A belt drive runs between a flat sheet steel tray and a removable cover. The tray needs a rim that closes the gap to the cover, keeping crop and fingers out.

From the tray plate's rear face, with the belts behind it:
- The plate's outline is a teardrop: arcs of 150 and 123 mm radius, centres 669 mm apart, joined by tangents.
- The cover's own rim lies 1.5 mm outside that outline and begins 31 mm behind the plate.
- The two rims must lap by at least 10 mm, and the cover must pull straight off.
- The large pulley moves as its belts stretch. Its edge can reach 144 mm from the centre of the 150 mm arc.

Only light knocks and shaking. Rain and wet chaff. One per machine, 400 machines a year.

This is a closed hoop standing on the tray's edge. I roll it from 1.5 mm DC01 strip, about 2.2 m long, and close it with one butt weld. The radii are far above the thickness, so it needs no forming tool of its own.

Its outer face follows the plate's outline exactly. That keeps the 1.5 mm gap to the cover's rim all round, and the cover slides off without catching.

The height is 42 mm: 31 to reach the cover's rim and 11 of lap. Rain and chaff must then turn twice to get in.

Inside, the large arc has a radius of 148.5 mm, which leaves 4 mm to the pulley at the end of its travel. A thicker strip would take from that gap. The band has no holes; it is welded to the plate and painted with it.

The part in CadQuery (millimetres):

```python
"""Back band."""

from math import acos, cos, hypot, sin
import cadquery as cq

INPUT_X = -625
AXIS_Z = 520
UPPER_Z = 724
CENTRES = hypot(INPUT_X, UPPER_Z - AXIS_Z)
COVER_R = 153
COVER_SMALL_R = 126
COVER_T = 1.5
COVER_AHEAD = 12  # the large end lies beyond the shaft, to leave the pulley room as the belts stretch
BACK_BAND = 42
BACK_INSET = 3


def teardrop(large, small, ahead=0):
    """Outline round two circles on the line of the pulleys' centres."""
    lean = acos((large - small) / (CENTRES + ahead))
    ax, ay = ahead - large * cos(lean), large * sin(lean)
    bx, by = -CENTRES - small * cos(lean), small * sin(lean)
    return (
        cq.Workplane("XY")
        .moveTo(ax, ay)
        .threePointArc((ahead + large, 0), (ax, -ay))
        .lineTo(bx, -by)
        .threePointArc((-CENTRES - small, 0), (bx, by))
        .close()
    )


def cover_outline(inset):
    return teardrop(COVER_R - inset, COVER_SMALL_R - inset, COVER_AHEAD)


inset = BACK_INSET
width = BACK_BAND

result = (
    cover_outline(inset)
    .extrude(width)
    .cut(cover_outline(inset + COVER_T).extrude(width))
)
```
